This part joins a drone's 25 mm arm tube to the hinge on which the arm folds down; 1,800 are needed a year. Measured from the tube's axis and the front face of the hinge fork, the pivot lies 1 mm outboard and 14.5 mm down. It turns on a 5 mm pin in two flanged bushes, 7 mm outside, whose 1 mm flanges fill the sides of the fork's 24 mm gap; the cheeks are 38 mm over all. With the arm spread, a 5 mm cross pin 14 mm inboard and 7.5 mm up must hold it against dropping, while 68 N of lift, 431 mm out, must go straight into the fork's face. At 75 degrees down the arm rests on a face of the fork 6.5 mm from the pivot. The tube may neither turn nor slip; it has a 3.1 mm hole for a peg underneath, 13.5 mm outboard. A 12.5 mm cable plug has to pass through a plastic liner, 15.9 mm outside with a 14 mm bore, whose 1 mm flange lies between the socket and the tube's end.

Lift puts 68 x 0.395 = 27 N m on the tube where it leaves a socket that ends 36 mm out, so the tube gets a seat 31 mm deep, of which the liner's flange takes 1 mm. I mill the piece from 6061 and anodise it.

The core is 22 mm wide, which leaves 1 mm a side for the bush flanges. A 30 mm wide shoulder overlaps both cheeks and presses on the fork in flight. Its underside, 8 mm below the tube's axis, is also the stop at 75 degrees. A tail reaches 17 mm inboard and lies 0.03 mm under the cross pin, so the pin sees none of the lift, only what the arm's weight puts on it: about 2.7 N m about the pivot, on a lever of 15 mm, or 2.7 / 0.015 = 180 N.

The sleeve is 29 mm outside, about 2 mm thick, and slit along a keel underneath, where one M3 screw pinches it. Clamping alone could let the tube creep round, so a second M3 thread takes a screw that pegs it. One 7 mm bore right through keeps both bushes in line, and a 16 mm way takes the liner, whose bore passes the plug.

The model, in CadQuery:

```python
"""Arm socket."""

import cadquery as cq

SIDES = (1, -1)
CLEAR = {2.5: 2.9, 3: 3.4, 4: 4.5}
LEAD_IN = 0.5
ARM_D = 25
CLAMP_PLAY, SLIT = 0.04, 1.2  # for tubes that are drawn to h9
PIVOT_X = 1
PIVOT_Z = -14.5
PIVOT_BUSH_D = 7
PIVOT_BUSH_FLANGE = (11, 1)
FORK_GAP = 24
LATCH_Z = 7.5
LATCH_D = 5
CORE_W, SHOULDER_W, SHOULDER_L, SHOULDER_TOP, SHOULDER_UNDER = FORK_GAP - 2 * PIVOT_BUSH_FLANGE[1], 30, 15, 15, -8
SLEEVE_D, SLEEVE_END, TUBE_START, CABLE_WAY = 29, 36, 5, 16
KEEL_W, KEEL_Z, KEEL_FILLET, PINCH_Z, PINCH_SEAT = 10, -20.5, 4.5, -16.8, 6
SOCKET_PINCH_X = 31
PEG_X = 13.5
PEG_Z = -18
BELLY_X = 9
SOCKET_SLIT_X = 32
SAW_D, SAW_Z = 32, -25.5  # the slits end in the arc of the saw
TAIL_X, TAIL_TOP = -17, LATCH_Z - LATCH_D / 2 - 0.03  # the latch pin lies on the tail
SOCKET_SIDE = [(TAIL_X, TAIL_TOP, 0.5), (TAIL_X, 2, 2), (-2, -20, 5.5), (BELLY_X, PEG_Z, 6), (21, PEG_Z, 6), (26, KEEL_Z, 3), (SLEEVE_END, KEEL_Z, 3),
               (SLEEVE_END, SHOULDER_TOP), (0, SHOULDER_TOP), (0, TAIL_TOP, 4.5)]
SHOULDER_SIDE = [(0, SHOULDER_TOP), (0, -2), (5, SHOULDER_UNDER), (SHOULDER_L + KEEL_FILLET, SHOULDER_UNDER, KEEL_FILLET), (SHOULDER_L + KEEL_FILLET, -SHOULDER_TOP),
                 (SLEEVE_END + 1, -SHOULDER_TOP), (SLEEVE_END + 1, SHOULDER_TOP)]
SHOULDER_END = [(-SHOULDER_W / 2, KEEL_Z), (SHOULDER_W / 2, KEEL_Z), (SHOULDER_W / 2, SHOULDER_TOP, 5), (-SHOULDER_W / 2, SHOULDER_TOP, 5)]


def outline(corners):
    """A flat shape from corners (x, y) or (x, y, radius)."""
    points = [corner[:2] for corner in corners]
    shape = cq.Sketch().polygon(points + points[:1])
    for x, y, *radius in corners:
        if radius:
            shape = shape.reset().vertices(cq.selectors.NearestToPointSelector((x, y, 0))).fillet(radius[0])
    return shape.reset()


def clamp_ring(d, width, reach, start, end, radius=KEEL_FILLET):
    """A ring's outside with its lug, blended in."""
    lug = cq.Workplane("YZ", origin=(start, 0, reach / 2)).rect(width, abs(reach)).extrude(end - start)
    return (
        cq.Workplane("YZ", origin=(start, 0, 0))
        .circle(d / 2)
        .extrude(end - start)
        .union(lug)
        .edges("|X")
        .filter(lambda e: reach + 1 < e.Center().z < -1)
        .fillet(radius)
    )


def saw_slit(x, mouth):
    """What the slitting saw takes, from the clamp's mouth to its centre at x."""
    return (
        cq.Workplane("XZ", origin=((x + mouth) / 2, SLIT / 2, SAW_Z))
        .slot2D(abs(mouth - x) + SAW_D, SAW_D)
        .extrude(SLIT)
    )


def drill_plane(origin, normal):
    """A workplane to drill from, against its normal."""
    return cq.Workplane(cq.Plane(origin, (1, 0, 0), normal))


sleeve = clamp_ring(SLEEVE_D, KEEL_W, KEEL_Z, SHOULDER_L, SLEEVE_END)
shoulder = cq.Workplane("YZ", origin=(TAIL_X, 0, 0)).placeSketch(outline(SHOULDER_END)).extrude(SHOULDER_L - TAIL_X)
core_side = cq.Workplane("XZ", origin=(0, CORE_W / 2, 0)).placeSketch(outline(SOCKET_SIDE)).extrude(CORE_W)
shoulder_side = cq.Workplane("XZ", origin=(0, SHOULDER_W / 2, 0)).placeSketch(outline(SHOULDER_SIDE)).extrude(SHOULDER_W)

socket = sleeve.union(shoulder).intersect(core_side.union(shoulder_side))

socket = (
    socket.copyWorkplane(cq.Workplane("YZ", origin=(SLEEVE_END, 0, 0)))
    .cskHole(ARM_D + CLAMP_PLAY, ARM_D + 2 * LEAD_IN, 90, SLEEVE_END - TUBE_START)
    .copyWorkplane(cq.Workplane("YZ", origin=(SLEEVE_END, 0, 0)))
    .hole(CABLE_WAY)
)

for side in SIDES:
    socket = socket.copyWorkplane(drill_plane((PIVOT_X, side * CORE_W / 2, PIVOT_Z), (0, side, 0))).cskHole(
        PIVOT_BUSH_D, PIVOT_BUSH_D + 0.6, 90, CORE_W / 2
    )

# M3 across a keel: spot face and clearance on the +y side, thread on the other.
for diameter, depth in [(PINCH_SEAT, KEEL_W / 2), (CLEAR[3], KEEL_W), (3, 2 * KEEL_W)]:
    socket = socket.copyWorkplane(drill_plane((SOCKET_PINCH_X, KEEL_W, PINCH_Z), (0, 1, 0))).hole(diameter, depth)

socket = socket.cut(saw_slit(SOCKET_SLIT_X, SLEEVE_END + SAW_D))

socket = socket.copyWorkplane(drill_plane((PEG_X, 0, PEG_Z), (0, 0, -1))).hole(3, 8)  # M3 for the screw that pegs the tube

result = socket
```
